In a robot's elbow a small servo motor drives a large pulley by a toothed belt. This part holds the motor and sets the belt's tension. Datum: the large pulley's axis, at the motor's flange face; x along the axis toward the pulley, y left, z up, in mm.

- Motor: 1.7 kg, 60 square, axis at y 35.8, z -57.2, body toward -x; pilot 50 x 3, four M4 screws on 70.
- Housing pad: faces +y at y 112, x 11 to 26, z -97 to -53. M5 threads at x 18, z -80.5 and -69.5, their screws on washers 10 across; 5 mm dowels at x 18, z -90 and -60.
- Belt: centre at x 21.5, pull up to 240 N; needs ±1.5 of travel along z.
- Keep clear of the large pulley, 85 across with its belt, from x 14, and of a turning tube 34 across on its axis.
- 400 a year.

Motor face and housing pad stand square to each other, so the bracket is an L. Milled from one block of 6061, it keeps that angle without a joint.

The motor plate is 8 mm thick, with a 50 mm bore for the pilot and M4 threads right through. It ends 6 mm behind the large pulley. The foot is 10 mm thick and 42 mm high, and reaches forward to x = 27. The screws at x = 18 are then only 3.5 mm out of line with the belt, so its pull hardly turns the foot on the pad. Seen along the axis, the pull passes 55 mm from the screws and tips the foot with 13 N m. Their 12 kN, never under 19 mm from the foot's ends, hold it down against some 230 N m.

For tension the bracket slides on the two dowels, in slots 5.04 mm wide that keep the motor parallel to the pulley. One long slot serves both M5 screws. Each washer rests on only some 26 mm² beside that slot, so the screws are tightened to 6 kN and no more: that presses with 230 MPa, and 6061-T6 yields at some 275. With friction of 0.15 they grip with 1.8 kN, over seven times the belt's pull.

The plate's upper edge passes the turning tube with over 7 mm to spare, even at the top of its travel.

The model, in FreeCAD:

```python
"""Roll motor bracket. The brief's datum lies at x 160, y 0, z 140 here; the axes point the same way."""

import FreeCAD as App
import Part
from FreeCAD import Vector
import math

ELBOW_OFFSET = 140
LEAD = 0.6  # lead-in chamfer of pilots and seats
PLAY = 0.04  # goes onto the width of the dowels' slots
CLEAR = {5: 5.5}


def polar(radius, angle, x=0, y=0):
    return x + radius * math.cos(math.radians(angle)), y + radius * math.sin(math.radians(angle))


def circle_of(pcd, count, start=0):
    return [polar(pcd / 2, start + 360 * k / count) for k in range(count)]


def outline(x, points):
    """The face inside a polygon with rounded corners (y, z, radius), square to X."""
    arcs = []
    for before, here, after in zip(points[-1:] + points[:-1], points, points[1:] + points[:1]):
        radius = here[2]
        corner = Vector(x, here[0], here[1])
        u, v = ((Vector(x, p[0], p[1]) - corner).normalize() for p in (before, after))
        half = u.getAngle(v) / 2
        middle = (u + v).normalize() * (radius / math.sin(half) - radius)
        run = radius / math.tan(half)
        arcs.append((corner + u * run, corner + middle, corner + v * run))
    edges = []
    for arc, following in zip(arcs, arcs[1:] + arcs[:1]):
        edges.append(Part.Arc(*arc).toShape())
        edges.append(Part.LineSegment(arc[2], following[0]).toShape())
    return Part.Face(Part.Wire(edges))


def slot(x, z0, z1, radius):
    """A slot along Z through the bracket's pad, between the centres of its ends."""
    y = BRACKET_PAD - 1
    edges = [
        Part.LineSegment(Vector(x + radius, y, z0), Vector(x + radius, y, z1)).toShape(),
        Part.Arc(Vector(x + radius, y, z1), Vector(x, y, z1 + radius), Vector(x - radius, y, z1)).toShape(),
        Part.LineSegment(Vector(x - radius, y, z1), Vector(x - radius, y, z0)).toShape(),
        Part.Arc(Vector(x - radius, y, z0), Vector(x, y, z0 - radius), Vector(x + radius, y, z0)).toShape(),
    ]
    return Part.Face(Part.Wire(edges)).extrude(Vector(0, 12, 0))


MOTOR_PILOT, MOTOR_PCD, MOTOR_SCREW = 50, 70, 4
BRACKET_PAD, BRACKET_SCREWS, BRACKET_DOWELS = 112, [(178, 59.5), (178, 70.5)], [(178, 50), (178, 80)]  # the roll motor's bracket slides on the dowels to tension its belt

ROLL_MOTOR_X, ROLL_SPAN, ROLL_MOTOR_ANGLE, BELT_TAKE_UP = 160, 67.5, -58, 1.5  # for a belt of 325
ROLL_MOTOR_AT = polar(ROLL_SPAN, ROLL_MOTOR_ANGLE, 0, ELBOW_OFFSET)
motor_y, motor_z = ROLL_MOTOR_AT
along_x = Vector(1, 0, 0)

part = outline(ROLL_MOTOR_X, [
    (motor_y - 31, motor_z - 31, 6), (80, motor_z - 31, 8), (94, 44, 8), (122, 44, 2),
    (122, 86, 2), (104, 86, 8), (70, motor_z + 31, 8), (motor_y - 31, motor_z + 31, 6),
]).extrude(Vector(187 - ROLL_MOTOR_X, 0, 0))

# motor plate
part = part.cut(Part.makeBox(20, BRACKET_PAD + 10, 94, Vector(ROLL_MOTOR_X + 8, -10, 34)))

# motor pilot
pilot = Part.makeCylinder(MOTOR_PILOT / 2, 9 - LEAD, Vector(ROLL_MOTOR_X + LEAD, motor_y, motor_z), along_x)
lead_in = Part.makeCone(MOTOR_PILOT / 2 + LEAD, MOTOR_PILOT / 2, LEAD, Vector(ROLL_MOTOR_X, motor_y, motor_z), along_x)
part = part.cut(pilot.fuse(lead_in))

# motor screws
for y, z in circle_of(MOTOR_PCD, 4, 45):
    part = part.cut(Part.makeCylinder(MOTOR_SCREW / 2, 9, Vector(ROLL_MOTOR_X - 0.5, motor_y + y, motor_z + z), along_x))

# slots for the dowels
for x, z in BRACKET_DOWELS:
    part = part.cut(slot(x, z - BELT_TAKE_UP, z + BELT_TAKE_UP, 2.5 + PLAY / 2))

# slot for the screws
(x, z0), (_, z1) = BRACKET_SCREWS
part = part.cut(slot(x, z0 - BELT_TAKE_UP, z1 + BELT_TAKE_UP, CLEAR[5] / 2))

result = part.removeSplitter()
Part.show(result)
```
